A steel fuel tank beside a cab is filled by someone standing behind it, with an ordinary hand nozzle. At full track, a strut of the right front leg stands close behind the filler and rises 165 mm over the tank's top there; with that wheel drawn in by its full 625 mm, the way is free. This part leads the fuel into a 66 mm hole in the tank's flat top, made of 3.04 mm sheet. The hole's centre lies 65 mm ahead of the tank's rear edge and 66 mm in from its outer side. Other fittings begin about 50 mm ahead of the centre, further inboard. A push-in cap for a 72 mm bore, with an 88 mm head, closes the free end. The joint must be tight against diesel and stand a 100 N push from the nozzle. Two a year will do.

The nozzle comes from behind, so the neck leans back by 42°. At full track the strut leaves only about 30 mm behind the cap, too little for nozzle and hand, so the right front wheel must be drawn fully in before filling. A straight piece of tube does this if its foot is cut at that angle, and no bend is needed.

The tube is 76.2 mm with a 2 mm wall, which gives the 72.2 mm bore that the cap wants. Cut at 42°, its foot is an oval about 102 mm long. It surrounds the 66 mm hole and still ends 14 mm ahead of the tank's rear edge, so the weld stays on flat sheet.

The length along the axis is 135 mm. This lifts the middle of the mouth 100 mm over the tank and carries it 90 mm back, so the cap's head clears the top. S235 welds tight to the steel tank. The 100 N push makes only 13.5 Nm, so the thin wall is enough.

CAD program (FreeCAD, mm):

```python
"""Filler neck. The tube runs along z. The middle of its slanting foot is the origin, and sits on the tank's top at the hole's centre; +x is the side toward the tank's rear."""

import FreeCAD as App
import Part
from FreeCAD import Vector

FILLER = (76.2, 2)
FILLER_LEAN = 42
FILLER_L = 135

diameter, wall = FILLER
length = FILLER_L
start = FILLER_LEAN

base = Vector(0, 0, -diameter)
outer = Part.makeCylinder(diameter / 2, length + diameter, base)
inner = Part.makeCylinder(diameter / 2 - wall, length + diameter, base)
piece = outer.cut(inner)

# The slanting foot
size = 4 * diameter
below = Part.makeBox(size, size, size, Vector(-size / 2, -size / 2, -size))
below.rotate(Vector(0, 0, 0), Vector(0, 1, 0), -start)
piece = piece.cut(below)

result = piece
Part.show(result)
```
